A towed seat hooks onto a small field vehicle here: its drawbar eye, 10 mm thick and 40 mm wide, slides in from behind under this part and rests on a 3 mm floor plate, 74 mm wide, whose top is 16 mm below the part's own upper face. The part stands on a steel plate that leans back 26 degrees from upright; at the upper face's level, a 12 mm pin with the same lean drops through 45 mm behind that plate, and drifts up to 2 mm to the vehicle's right, toward its latch's pivot, as the latch lifts it. The pull reaches 305 N and the eye's weight 100 N, outdoors all year, on 200 vehicles annually.

The part is a roof over the eye with two cheeks that carry the floor, so I fold it from one 3 mm sheet of 304, which welds to the plate and survives wet grass. The cheeks stand 74 mm apart inside, just the floor's width. Roof and floor then leave 13 mm for the 10 mm eye.

A leaning pin needs more than its diameter: 12 / cos 26 + 3 x tan 26 = 14.8 mm. The hole is therefore 17 mm, and 19 mm across the vehicle, toward the side to which the pin drifts.

The cheeks' front edges are cut at 26 degrees to meet the plate along a weld. At the rear they are shallower and deepen forward past the floor. Behind the hole 13.5 mm of roof remains, so 305 N shears it with only 4 MPa. It is tumbled before welding, as fingers reach in here.

The part in build123d (millimetres):

```python
"""Hitch jaw, drawn in its place on the vehicle: x points forward, y to the left, z up; the origin is on the ground under the rear axle, and the jaw's upper face lies at z = 232."""

import math
from build123d import *

BEND_R = 4
DECK_Z = 262
RAKE = 26
FOOT_X = -197
SIN, COS = math.sin(math.radians(RAKE)), math.cos(math.radians(RAKE))
SOCKET = 35
JAW_Z = 232
JAW_X = -272
JAW_HOLE = 17
HITCH_X = -250
JAW_SLOT = 2                                    # the jaw's hole is longer toward the latch's pivot, as the pin rises on an arc


def polar(r, angle, about=(0, 0)):
    return about[0] + r * math.cos(math.radians(angle)), about[1] + r * math.sin(math.radians(angle))


def shape(points):
    """A flat outline through (x, y) or (x, y, corner radius)."""
    edges, corners = [], []
    for before, here, after in zip(points[-1:] + points, points, points[1:] + points[:1]):
        p = Vector(*here[:2])
        u, v = (Vector(*before[:2]) - p).normalized(), (Vector(*after[:2]) - p).normalized()
        r, half = sum(here[2:]), math.radians(u.get_angle(v)) / 2
        corners.append((p + u * r / math.tan(half), p + (u + v).normalized() * r * (1 / math.sin(half) - 1), p + v * r / math.tan(half)) if r else (p, p, p))
    for (a, mid, b), following in zip(corners, corners[1:] + corners[:1]):
        if (a - b).length > 1e-6:
            edges.append(Edge.make_three_point_arc(a, mid, b))
        if (b - following[0]).length > 1e-6:
            edges.append(Edge.make_line(b, following[0]))
    face = Face(Wire(edges))
    return face if face.normal_at().Z > 0 else -face


def box(x0, x1, y0, y1, r=0):
    return [(x0, y0, r), (x1, y0, r), (x1, y1, r), (x0, y1, r)]


def plate(plane, outline, t, holes=(), windows=(), mode=Mode.ADD):
    """Sketches an outline with its holes (x, y, d) and windows, and extrudes it."""
    with BuildSketch(plane) as sketch:
        add(shape(outline) if isinstance(outline, list) else outline)
        for x, y, d in holes:
            with Locations((x, y)):
                Circle(d / 2, mode=Mode.SUBTRACT)
        for window in windows:
            add(shape(window) if isinstance(window, list) else window, mode=Mode.SUBTRACT)
    extrude(sketch.sketch, amount=t, dir=plane.z_dir, mode=mode)


def fold(plane, a, b, angle, t, r):
    """Bends the sheet's edge a-b (metal on its left) up by angle. Gives the flange's plane: y outward, x from b toward a."""
    a, b, up = plane.from_local_coords(a), plane.from_local_coords(b), plane.z_dir
    along = (a - b).normalized()
    axis = Axis(a + up * (t + r if angle > 0 else -r), along if angle > 0 else -along)
    revolve(Face(Wire.make_polygon([a, b, b + up * t, a + up * t])), axis, abs(angle))
    origin = a + along * (plane.origin - a).dot(along)
    return Plane(axis.position + (origin - axis.position).rotate(Axis((0, 0, 0), axis.direction), abs(angle)), along, up.rotate(Axis((0, 0, 0), axis.direction), abs(angle)))


def hull(*circles):
    """Outline round circles (x, y, r), given anticlockwise."""
    edges, normals = [], []
    for (x0, y0, r0), (x1, y1, r1) in zip(circles, circles[1:] + circles[:1]):
        normals.append(math.degrees(math.atan2(y1 - y0, x1 - x0) - math.acos((r0 - r1) / math.hypot(x1 - x0, y1 - y0))))
    for (x, y, r), following, before, after in zip(circles, circles[1:] + circles[:1], normals[-1:] + normals, normals):
        edges.append(Edge.make_three_point_arc(*(polar(r, before + (after - before) % 360 * k, (x, y)) for k in (0, 0.5, 1))))
        edges.append(Edge.make_line(polar(r, after, (x, y)), polar(following[2], after, following)))
    return Face(Wire(edges))


def level(z):
    return Plane.XY.offset(z)


HITCH_F = -SOCKET / 2 - 3
JAW_HALF = 33

front = lambda z: FOOT_X + HITCH_F / COS + (DECK_Z - z) * SIN / COS
x, below = front(JAW_Z), JAW_Z - 7
cheek = [(JAW_X, 0), (x, 0), (front(below - 4), 4), (front(below - 20), 20, 2), (JAW_X + 24, 20, 5), (JAW_X, 9, 3)]
with BuildPart() as p:
    web = level(JAW_Z - 3)
    plate(web, box(JAW_X, x, -JAW_HALF, JAW_HALF), 3, windows=[hull((HITCH_X, 0, JAW_HOLE / 2), (HITCH_X, -JAW_SLOT, JAW_HOLE / 2))])
    plate(fold(web, (x, JAW_HALF), (JAW_X, JAW_HALF), -90, 3, BEND_R), cheek, 3)
    plate(fold(web, (JAW_X, -JAW_HALF), (x, -JAW_HALF), -90, 3, BEND_R), [(-a, *rest) for a, *rest in cheek], 3)

result = p.part
```
